A nozzle drops 3 x 3 x 2 mm components into the pockets of carrier tape as it steps along a steel track. At that spot the tape needs a cover that lets the component in and keeps the filled pockets shut. The datum is the centre of the pocket being filled, level with the track's top.

- Track: 42 mm wide, centred on the pockets. The tape's surface lies 0.2 mm below its top.
- Pockets: 3.3 mm square, 2.2 mm deep, 4 mm apart.
- Two M3 threads in the track, 6 mm upstream and 16 mm to either side.
- Free length: 22 mm upstream, 14 mm downstream.
- The nozzle's tip is 2.2 mm across and comes down to the track's top. Raised components pass 3 mm above it.
- A puff of air at 0.5 bar releases each component.
- The window's position across the tape must be adjustable.
- Yearly need: 60.

The window has to admit a component without uncovering the next one. At 4.5 mm square it leaves 0.75 mm round the component. Its edge is 2.25 mm from the centre, and the next pocket starts at 4 - 1.65 = 2.35 mm, so that pocket is already shut.

Under the cover a component can rise only 0.4 mm, which cannot free it from a 2.2 mm pocket. The sheet is 1 mm thick, which leaves 2 mm under the components that swing over.

The plate is 26 x 42 mm, reaching 14 mm upstream and 12 mm downstream, and covers the track's full width. Two 3.4 mm slots run in from its short sides. With the screws loose, the window can be shifted 1.5 mm either way across the tape.

It is laser cut from 304 stainless, which needs no coating where the tape rubs, and tumbled to take off burrs that could catch the tape.

The part in CadQuery (millimetres):

```python
"""Loading cover."""

import cadquery as cq

CLEARANCE = {2: 2.4, 2.5: 2.9, 3: 3.4, 4: 4.5, 5: 5.5, 6: 6.6, 8: 9}

TAPE_TRACK_YS = (-21, 21)
LOADING_SCREW_X = -6


def tape_cover(xs, window):
    (x0, x1), (y0, y1) = xs, TAPE_TRACK_YS
    cover = (
        cq.Workplane("XY")
        .box(x1 - x0, y1 - y0, 1, centered=False)
        .translate((x0, y0, 0))
        .edges("|Z")
        .fillet(1)
    )
    opening = cq.Workplane("XY").rect(*window).extrude(1).edges("|Z").fillet(0.5)
    return cover.cut(opening)


slots = (
    cq.Workplane("XY")
    .pushPoints([(LOADING_SCREW_X, y) for y in TAPE_TRACK_YS])
    .slot2D(16, CLEARANCE[3], 90)
    .extrude(1)
)

result = tape_cover((-14, 12), (4.5, 4.5)).cut(slots)
```
